A chilled-water coil has 25 parallel circuits of 15.9 mm copper tube, 38 mm apart in a row that leans 30° from upright, and their 5.3 l/s must be gathered into one 54 mm copper pipe. That pipe leaves square to the row on its upper side, a quarter turn round from the circuits and 475 mm along the row from the lowest one. The water works at up to 17 bar, flow should be shared evenly among the circuits, and small cocks with 8 mm ends must let air out at the top and water out at the bottom.

Copper brazes directly to the circuits, so I use 67 mm tube with a 3 mm wall, cut 1018 mm long for a stock cap at each end. The outlet sits in the middle of its length, so each half carries only about half the flow: the lower one takes 13 circuits, and their 2.76 l/s through a 61 mm bore is 0.94 m/s. The velocity pressure is then about 0.45 kPa, too little to favour any circuit much.

The 25 holes are pierced at 16 mm and the branch at 54.1 mm, which leaves 0.1 mm for the brazing alloy. Two 8.1 mm holes take the cocks: the vent near the top on the upper side of the slope, the drain near the bottom on the lower side.

Between circuit holes a 2 mm wall would see 1.7 × 63 / (2 × 2) × 38/22 = 46 MPa at 17 bar. Brazing softens the copper, which is then allowed only about 41 MPa, so that wall would be overloaded by 12%. The 3 mm wall sees 1.7 × 61 / (2 × 3) × 38/22 = 30 MPa. The branch hole is weaker still and relies on the brazed pipe, so the header must be proof tested.

The part in CadQuery (millimetres):

```python
"""Return header. The water leaves by a branch in the middle.

z runs up the row on the header's axis, from 19 mm below the lowest circuit.
The circuits enter from +X, and +Y is the upper side of the slope.
"""

import cadquery as cq

CIRCUITS = 25
ROW = 38
COIL_TUBE = 15.9
COIL_H = (CIRCUITS + 1) * ROW
LEVELS = [(k + 0.5) * ROW for k in range(CIRCUITS)]
PIPE = 54
RETURN_D = 67
RETURN_WALL = 3  # for 17 bar between the circuit holes, in copper softened by brazing
HEADER_END = 15
VENT_HOLE = 8.1

pipe = (
    cq.Workplane("XY", origin=(0, 0, -HEADER_END))
    .circle(RETURN_D / 2)
    .circle(RETURN_D / 2 - RETURN_WALL)
    .extrude(COIL_H + 2 * HEADER_END)
)

branch = cq.Workplane("XZ").center(0, COIL_H / 2).circle((PIPE + 0.1) / 2).extrude(-RETURN_D)

return_taps = (
    cq.Workplane("YZ")
    .pushPoints([(0, up) for up in LEVELS])
    .circle((COIL_TUBE + 0.1) / 2)
    .extrude(RETURN_D)
)

drain = cq.Workplane("XZ").center(0, ROW).circle(VENT_HOLE / 2).extrude(RETURN_D)  # the lowest drains the coil
vent = cq.Workplane("XZ").center(0, COIL_H - ROW).circle(VENT_HOLE / 2).extrude(-RETURN_D)

result = pipe.cut(branch).cut(return_taps).cut(drain).cut(vent)
```
